At the upper left corner of the tail, a level stabiliser meets a fin that slopes down and outward at 59°. Please design the piece that joins them, 60 a year.

Both have a NACA 0012 section with a 415 mm chord, thickened steadily from the nose to a trailing edge of 3 mm, and their chord planes meet in a corner line. The stabiliser's end face is 50 mm from that line, the fin's 32 mm. From the leading edge each brings a 20 mm spar tube at 100 mm and a 4 mm hinge rod at 305 mm. A servo cable has to get from fin to stabiliser at 55 mm. Both hinge rods must draw out through the corner for repair and otherwise be held in by an M6 screw, in an insert of 7 mm outside and 8 mm long.

The corner sees about 38 N m of bending from tail loads, outdoors in all weathers.

The shape is a mitred aerofoil with crossing passages, and only 60 are needed. Printing in PA12 powder makes it in one piece without moulds, and paint shields it from the sun.

It is a shell with 2 mm walls. Around the spars a block 32 mm wide stays solid, because the bending passes there. The bores are 20.4 mm for glue and stop 8 mm from the corner line, so the tubes can't meet. The shorter fin bore bears on 24 mm: 6 × 38,000 / (20 × 24²) is about 20 MPa, less than half of what PA12 stands.

At each hinge line a 12 mm tube with a 7.4 mm bore runs right through. It seats the insert, and the rod draws out along it. A bore of the insert's own 7 mm would neither grip it nor leave room for glue. So this one has 0.4 mm of play, like the spars' bores, and the insert is glued in with epoxy, flush with the end face and with its thread kept clean. The glue has little to hold: the heavier rod weighs about 70 g.

Each end face has two 22 mm openings: at 55 mm for the cable and at 195 mm to let loose powder out.

The model, in CadQuery:

```python
"""Tail corner left. The rods of rudder and elevator are drawn out through it."""

import math
import cadquery as cq

PLAY = 0.2  # all round the tubes and inserts that are bonded in, so twice this on the diameter
TRAILING_EDGE = 1.5
PRINT_WALL = 2
TAIL_CHORD = 415
TAIL_THICKNESS = 0.12
FIN_SLOPE = 59
CORNER_LEGS = 50, 32  # along the stabiliser, along the fin
TAIL_SPAR_DIAMETER = 20
TAIL_SPAR_X = -100
SPAR_STOP = 8
TAIL_WAY_X, TAIL_WAY_DIAMETER = -55, 22
TIE_X = -195
ROD_INSERT_DIAMETER = 7
TAIL_AXIS_X = -305
FAR = 1000


def rod(turn, x, y, diameter, length):
    """A cylinder along the span from y, turned about the corner line."""
    cylinder = cq.Workplane("XZ", origin=(x, y, 0)).circle(diameter / 2).extrude(-length)
    return cylinder.rotate((0, 0, 0), (1, 0, 0), turn)


def foil_point(half, u):
    s = u * u
    depth = 5 * TAIL_THICKNESS * (0.2969 * u - 0.126 * s - 0.3516 * s ** 2 + 0.2843 * s ** 3 - 0.1036 * s ** 4)
    return cq.Vector(-s * TAIL_CHORD, half * (TAIL_CHORD * depth + s * TRAILING_EDGE))


def foil_side(half, inset=0.0, short=0.0):
    """Points of the upper or lower surface from the nose aft, set in by inset, ending short of the trailing edge."""
    end, points = math.sqrt(1 - short / TAIL_CHORD), []
    for u in (end * k / 20 for k in range(21)):
        way = (foil_point(half, u + 1e-6) - foil_point(half, u)).normalized()
        points.append(foil_point(half, u) + cq.Vector(-way.y, way.x) * (half * inset))
    return points


def foil_prism(y, length, inset, short):
    points = foil_side(1, inset, short)[::-1] + foil_side(-1, inset, short)[1:]
    return (
        cq.Workplane("XZ", origin=(0, y, 0))
        .spline(points, parameters=list(range(len(points))))
        .close()
        .extrude(-length)
    )


def corner_body(wall=0.0):
    """The tail's section carried round the corner, in the stabiliser's axes about the corner line."""
    beyond_mitre = (
        cq.Workplane("XY")
        .box(FAR, FAR, FAR, centered=(True, False, True))
        .rotate((0, 0, 0), (1, 0, 0), -FIN_SLOPE / 2)
    )
    level = foil_prism(wall - CORNER_LEGS[0], 100, wall, 10 * wall).cut(beyond_mitre)
    sloping = (
        foil_prism(CORNER_LEGS[1] - wall, -100, wall, 10 * wall)
        .rotate((0, 0, 0), (1, 0, 0), -FIN_SLOPE)
        .intersect(beyond_mitre)
    )
    return level.union(sloping)


# turn about the corner line, way outward along y, length
legs = (0, -1, CORNER_LEGS[0]), (-FIN_SLOPE, 1, CORNER_LEGS[1])

# the hollow leaves a block round the spar and a tube round each hinge rod
hollow = corner_body(PRINT_WALL).cut(
    cq.Workplane("XY", origin=(TAIL_SPAR_X, 0, 0)).box(32, FAR, FAR)
)
for turn, way, leg in legs:
    hollow = hollow.cut(rod(turn, TAIL_AXIS_X, way * leg, ROD_INSERT_DIAMETER + 5, -way * 100))

corner = corner_body().cut(hollow)
for turn, way, leg in legs:
    corner = corner.cut(rod(turn, TAIL_SPAR_X, way * SPAR_STOP, TAIL_SPAR_DIAMETER + 2 * PLAY, way * leg))
    for x in (TAIL_WAY_X, TIE_X):  # the elevator's lead, and a powder escape
        corner = corner.cut(rod(turn, x, way * (leg - PRINT_WALL - 1), TAIL_WAY_DIAMETER, way * 6))
    # the seat of an insert, and the way out for a hinge rod and its screw
    corner = corner.cut(rod(turn, TAIL_AXIS_X, way * leg, ROD_INSERT_DIAMETER + 2 * PLAY, -way * 100))

# long printed pieces lie corner to corner in the printer
result = corner.rotate((0, 0, 0), (0, 1, 0), 45)
```
